- Fills the open corner between a robot's front shell, deck and left wheel arch.
- Datum: floor under the middle of the drive axle; x right, y rearward, z up, with left and right as seen from in front of the robot.
- Deck above: underside at z = 390, clipped corner from (-253, -78) to (-288, -57); M5 screws from above at (-248, -48) and (-222, -64), reaching 11 mm below it.
- Front shell: side face at x = -210.5, front face at y = -78, 25 mm corner radius.
- Frame rail: x = -226 to -206, capped end at y = -52, top at z = 388.
- Side skirt: front edge at y = -34, outer face at x = -288.
- Tyre below: 330 in diameter, axis at y = 0, z = 165; keep 10 mm clear.
- It goes in from the front, after the deck.
- Sun, rain, light knocks.
- 50 a year.

The space has sloping faces outside, a rounded corner inside and a rail end poking into it. Folding can't make that, and fifty a year don't repay a mould, so it is printed in PA12 powder. The nylon takes knocks.

The body is a faceted solid under the deck. Its top follows the clipped corner, and its back stops 0.3 mm short of the skirt. Its lowest points lie at z = 345, about 18 mm clear of the tyre. A tip stands forward at y = -95, at shin height on the front of a moving robot, where a sharp corner could cut someone. So the tip, the outer bottom corner and the edge between them are rounded to a 3 mm radius. The other edges that meet at the tip are blunt, at over 130 degrees. They start with that radius and lose it toward the deck, shell and skirt, so the top keeps to the deck's outline.

The shell's shape is cut out with 0.3 mm of clearance all round, corner radius included, so the gap looks even. A notch around the rail's end runs through from top to bottom and is open to the back, which lets the piece slide in from the front. Two 6.4 mm holes, 14 mm deep, take heat-set M5 inserts and leave room for the screws' ends. The usual M5 insert needs that size, and a 6 mm hole would be 0.4 mm too small for it. If the insert's maker gives another figure, use that.

The part in CadQuery (millimetres):

```python
"""Left nose."""

import cadquery as cq

tyre_d = 330
axle_z = tyre_d / 2
sheet_t = 2
front_y = -78
tub_r = 25
deck_z = 390
tube = 20
frame_x = 184
frame_front = -42
frame_y0 = frame_front - tube / 2
rail_x = 216
boss_proud = 4
plate_x = frame_x + tube / 2 + boss_proud
plate_t = 10
housing_x = plate_x + plate_t
shell_gap = 0.5  # between the front shell's side and the plate inside it
tub_x = housing_x + shell_gap + sheet_t
skirt_x = 288
skirt_front = -34
arch_r = 180
nose_tip = (221, -95, 350)
nose_r = 3  # the tip stands at shin height
nose_screws = [(248, -48), (222, -64)]
deck_half = [(253, -78), (skirt_x, -57), (skirt_x, 270), (268, 390), (234, 580)]


def level(z):
    return cq.Workplane("XY", origin=(0, 0, z))


def ball(x, y, z):
    """Points all over a ball; the solid stretched round them is rounded there, in fine facets."""
    steps = range(-3, 4)
    ways = [cq.Vector(i, j, k).normalized() for i in steps for j in steps for k in steps if 3 in (abs(i), abs(j), abs(k))]
    return [(x + nose_r * w.x, y + nose_r * w.y, z + nose_r * w.z) for w in ways]


def convex_solid(points):
    """The solid stretched round the points; the first three run anticlockwise on its top, the last lies below."""
    faces = {}

    def add_face(a, b, c):
        start = cq.Vector(*a)
        normal = (cq.Vector(*b) - start).cross(cq.Vector(*c) - start).normalized()
        faces[a, b, c] = normal, normal.dot(start)

    a, b, c, d = *points[:3], points[-1]
    for corners in [(a, b, c), (b, a, d), (c, b, d), (a, c, d)]:
        add_face(*corners)

    for point in points:
        v = cq.Vector(*point)
        # faces that the point stands outside of give way to new ones from their rim to the point
        seen = [f for f, (normal, offset) in faces.items() if normal.dot(v) - offset > 1e-7]
        edges = {(f[i - 1], f[i]) for f in seen for i in range(3)}
        for f in seen:
            del faces[f]
        for start, end in edges:
            if (end, start) not in edges:
                add_face(start, end, point)

    sides = [cq.Face.makeFromWires(cq.Wire.makePolygon([cq.Vector(*p) for p in f], close=True)) for f in faces]
    return cq.Workplane(obj=cq.Solid.makeSolid(cq.Shell.makeShell(sides)).clean())


def make_right_nose():
    low, back = axle_z + arch_r, skirt_front - 0.3
    tip = ball(nose_tip[0], nose_tip[1] + nose_r, nose_tip[2] + nose_r)
    corner = ball(skirt_x - nose_r, nose_r - 50, low + nose_r)
    top = [(200, front_y + 4), (212, front_y), deck_half[0], deck_half[1], (skirt_x, back), (200, back)]
    body = convex_solid(
        [*[(x, y, deck_z) for x, y in top], *tip, *corner, (skirt_x, back, low), (200, back, 360), (200, front_y + 4, 372)]
    )
    tub = level(low - 1).rect(2 * tub_x + 0.6, 0.6 - 2 * front_y).extrude(60).edges("|Z").fillet(tub_r + 0.3)
    rail = level(low - 1).center(rail_x - 5, frame_y0 + 19).rect(tube + 12, 40).extrude(60)
    screws = level(deck_z).pushPoints(nose_screws).circle(6.4 / 2).extrude(-14)  # for heat-set M5 inserts
    return body.cut(tub).cut(rail).cut(screws)


result = make_right_nose().mirror("YZ")
```
